The robot's chassis has a floor of 2 mm mild steel sheet and, above it, side rails of 25 mm square mild steel tube with a 1.5 mm wall. I need the post that stands between them. Take the floor's top as zero: the rail's underside is at 210 mm, and post and rail share one centre line. Outer panels are held against one face of the post by M4 screws at 71 and 186 mm. The screws come from outside, and nobody can reach behind them once the frame is closed. Somebody sitting on the robot can put 800 N straight down on one post. Indoor use, with damp wiping. The same post must serve all eight places in a chassis, so we need 1,600 a year.

This is a short strut with two threads in its side. I use the rail's own section, 25 × 25 × 1.5 mm square tube in S235, so that the faces line up and weld without packing. It is sawn square to 210 mm and coated with the frame.

A 1.5 mm wall is too thin to tap for M4, and the inside can't be reached. So I drill two 6 mm holes for blind rivet nuts, 71 and 186 mm from the foot. They go through one wall only and leave the opposite face whole.

The tube has about 135 mm² of steel, and 126 mm² at a hole. The sitter's 800 N gives 800/126 = 6 MPa there, so strength doesn't set the size; the matching rail and the nuts do. All eight places take the same piece, turned so that the holes face the panel, where there is one.

The part in build123d (millimetres):

```python
"""Upright. The origin is at mid-length: the foot is at z = -105, and the holes are in the +X face at z = -34 and 81.
CLEARANCE, FRAME_TOP, PAN_TOP and UPRIGHT_HOLE_Z are heights above the ground; the floor's top is at 29."""

from build123d import *

CLEARANCE = 27
FRAME_TOP = 264
PAN_T = 2
PAN_TOP = CLEARANCE + PAN_T
TUBE = 25
TUBE_WALL = 1.5
TUBE_R = 3
UPRIGHT_L = FRAME_TOP - TUBE - PAN_TOP
UPRIGHT_HOLE_Z = (100, 215)
RIVET_NUT = {4: (6, 11), 5: (7, 12)}  # hole and length
DOWN = (Align.CENTER, Align.CENTER, Align.MAX)
X = Vector(1, 0, 0)
Z = Vector(0, 0, 1)


def facing(point, way):
    """A place at point, with its +Z along way."""
    return Plane(origin=point, z_dir=way).location


def square_tube(length):
    with BuildPart() as tube:
        with BuildSketch():
            RectangleRounded(TUBE, TUBE, TUBE_R)
            RectangleRounded(TUBE - 2 * TUBE_WALL, TUBE - 2 * TUBE_WALL, TUBE_R - TUBE_WALL, mode=Mode.SUBTRACT)
        extrude(amount=length / 2, both=True)
    return tube.part


UPRIGHT_HOLES = [(RIVET_NUT[4][0], X, z - PAN_TOP - UPRIGHT_L / 2, TUBE / 2) for z in UPRIGHT_HOLE_Z]
length = UPRIGHT_L
holes = UPRIGHT_HOLES

with BuildPart() as tube:
    add(square_tube(length))
    for d, face, along, depth in holes:
        with Locations(facing(face * TUBE / 2 + Z * along, face)):
            Cylinder(d / 2, depth, align=DOWN, mode=Mode.SUBTRACT)

result = tube.part
```
